The hub joins a servo's output to its steering arm, and lets the arm give way when a wheel is struck. Heights start at the hub's underside.

Below is the acetal output: six straight splines, 1.1 wide, 3.7 at the root, 4.8 across, 2 high. A fixed collar lies 0.2 mm under the hub. A 2 mm screw holds everything down; its flange seats on your part at 14 and keeps a spring (5.7 outside, 0.8 wire) pressed on the arm at 4.9, with 17 N.

The arm's underside will follow your shape, within 9 mm across. The arm slides and turns on the hub. Its sleeve, 5.5 across and widening to 7.1 between heights 4.1 and 4.5, reaches down to 2.9. Two keys, 1.8 wide, at 3.0 to 3.7 mm radius, reach down to 1.1 and must stop it at 46° each way.

It must hold 0.06 N m, yield below 0.134, lift no more than 2.3 mm and return by itself. Stall torque is 0.18 N m. 200,000 a year, greased, in dust.

To return by itself, the arm must climb and be pressed back. One rounded ridge across the hub does this, with its peak at 7 mm and flanks at 43°. Near the rim, 17 N × 4 mm × tan 49° gives about 0.08 N m with greased friction, between the two limits. The 2.5 mm rounding on top spares ridge and notch a sharp edge.

A post, 3.85 mm at its foot, guides the arm and rises to 14 as the screw's seat. The screw thus clamps the socket's floor on the spline's end, while the spring keeps its length.

A well with its floor at 2.7 takes the sleeve with room all round, so only the ridge carries the arm. Two curved slots let the keys swing 46° each way. They leave only 0.45 mm to the spline socket, a thin wall to watch in test.

The hub is moulded in PA6, which is tough under knocks, and parted at the top of its skirt.

CAD program (FreeCAD, mm):

```python
"""Saver hub."""

import math
import FreeCAD as App
import Part
from FreeCAD import Vector

DRAFT = 0.6
LEAD_IN = 0.3
LEAN = math.tan(math.radians(DRAFT))
BORE_MOUTH = 0.15
SPLINES, SPLINE_D, SPLINE_ROOT_D, SPLINE_W, SPLINE_H = 6, 4.8, 3.7, 1.1, 2
STEER = 45  # degrees each way that the servo's output steers
SKIRT_D, SKIRT_H, SKIRT_EDGE, HUB_D, HUB_TOP_D = 9.4, 1.9, 0.4, 9, 8.4
CAM_PEAK, CAM_ANGLE, CAM_R = 7, 43, 2.5
POST_D, POST_TOP = 3.85, 14
ARM_TOP = 9.6
WELL_Z = 2.7
SLEEVE_GAP = 0.1
SLEEVE_TIP_D = 5.5
SLEEVE_D = 7.1
SLEEVE_FLARE = (4.1, 4.5)
SLEEVE_Z = WELL_Z + 2 * SLEEVE_GAP  # only the cam carries the arm
DOG_Z, DOG_IN, DOG_OUT, DOG_W = 1.1, 2.95, 3.7, 1.8
SAVER_TURN = STEER + 1
TAP_CLEAR = 2.1

ORIGIN = Vector(0, 0, 0)
UP = Vector(0, 0, 1)


def turned(side):
    """The solid of revolution about Z whose half section has these (r, z) corners."""
    points = [Vector(r, 0, z) for r, z in side]
    return Part.Face(Part.makePolygon(points + points[:1])).revolve(ORIGIN, UP, 360)


def bore(d, z0, z1, mouth=LEAD_IN):
    """A round hole from z0 to z1, with a lead-in of that size at z0."""
    way = math.copysign(1, z1 - z0)
    return turned([(0, z0), (d / 2 + mouth, z0), (d / 2, z0 + way * mouth), (d / 2, z1), (0, z1)])


def spline():
    """The straight-sided spline that keys the saver's hub on the output, without play."""
    keys = []
    for i in range(SPLINES // 2):  # each bar makes two opposite keys
        bar = Part.makeBox(2 * SPLINE_D, SPLINE_W, SPLINE_H, Vector(-SPLINE_D, -SPLINE_W / 2, 0))
        bar.rotate(ORIGIN, UP, i * 360 / SPLINES)
        keys.append(bar)
    root = Part.makeCylinder(SPLINE_ROOT_D / 2, SPLINE_H)
    return root.multiFuse(keys).common(Part.makeCylinder(SPLINE_D / 2, SPLINE_H)).removeSplitter()


def cam():
    """All that lies under the V: one rounded ridge across the hub, which gives a peak on each side."""
    slope = math.radians(CAM_ANGLE)
    x, z = CAM_R * math.sin(slope), CAM_PEAK - CAM_R * (1 - math.cos(slope))
    foot = x + z / math.tan(slope)
    y = -SKIRT_D
    left, right = Vector(-x, y, z), Vector(x, y, z)
    arc = Part.Arc(left, Vector(0, y, CAM_PEAK), right).toShape()
    flanks = Part.makePolygon([right, Vector(foot, y, 0), Vector(-foot, y, 0), left])
    return Part.Face(Part.Wire([arc] + flanks.Edges)).extrude(Vector(0, 2 * SKIRT_D, 0))


def sleeve(gap):
    """The arm's sleeve, or with a gap all round the well in the hub that takes it."""
    foot, low, high = (z - 2 * gap for z in (SLEEVE_Z, *SLEEVE_FLARE))
    tip_r, r = SLEEVE_TIP_D / 2 + gap, SLEEVE_D / 2 + gap
    side = [(0, foot), (tip_r, foot), (tip_r + (low - foot) * LEAN, low), (r, high), (r + (ARM_TOP - high) * LEAN, ARM_TOP), (0, ARM_TOP)]
    return turned(side)


def post(play):
    """The hub's post, or with play the arm's bore, which has the same draft."""
    r, height = (POST_D + play) / 2, POST_TOP - WELL_Z
    return Part.makeCone(r, r - height * LEAN, height, Vector(0, 0, WELL_Z))


def dog_slots():
    """What the arm's two dogs sweep between their stops."""
    turn = math.radians(SAVER_TURN)
    tip = -DOG_W / 2 / math.sin(turn)  # where the outer flanks of the two end positions meet
    x, y = tip + SKIRT_D * math.cos(turn), SKIRT_D * math.sin(turn)
    wedge = Part.makePolygon([Vector(tip, 0, 0), Vector(x, -y, 0), Vector(x, y, 0), Vector(tip, 0, 0)])
    swept = Part.Face(wedge).extrude(Vector(0, 0, CAM_PEAK))
    floor, inner, outer = DOG_Z - 2 * SLEEVE_GAP, DOG_IN - SLEEVE_GAP, DOG_OUT + SLEEVE_GAP
    side = [(inner, floor), (outer, floor), (outer + (CAM_PEAK - floor) * LEAN, CAM_PEAK), (SLEEVE_TIP_D / 2, CAM_PEAK), (SLEEVE_TIP_D / 2, WELL_Z), (inner, WELL_Z)]
    slot = turned(side).common(swept).removeSplitter()
    opposite = slot.copy()
    opposite.rotate(ORIGIN, UP, 180)
    return [slot, opposite]


side = [(0, 0), (SKIRT_D / 2, 0), (SKIRT_D / 2, SKIRT_H), (HUB_D / 2, SKIRT_H + SKIRT_EDGE), (HUB_TOP_D / 2, CAM_PEAK + SKIRT_EDGE), (0, CAM_PEAK + SKIRT_EDGE)]
hub = turned(side)
rim = [e for e in hub.Edges if isinstance(e.Curve, Part.Circle) and abs(e.CenterOfMass.z) < 0.01]
hub = hub.makeFillet(SKIRT_EDGE, rim)
hub = hub.common(cam())
hub = hub.cut(sleeve(SLEEVE_GAP))
for slot in dog_slots():
    hub = hub.cut(slot)

pillar = post(0)
top = [e for e in pillar.Edges if abs(e.CenterOfMass.z - POST_TOP) < 0.01]
hub = hub.fuse(pillar.makeChamfer(BORE_MOUTH, top)).removeSplitter()

hub = hub.cut(spline())  # the screw clamps the socket's floor on the spline's end
hub = hub.cut(bore(SPLINE_ROOT_D, 0, SPLINE_H))
hub = hub.cut(Part.makeCylinder(TAP_CLEAR / 2, POST_TOP))

result = hub.removeSplitter()
Part.show(result)
```
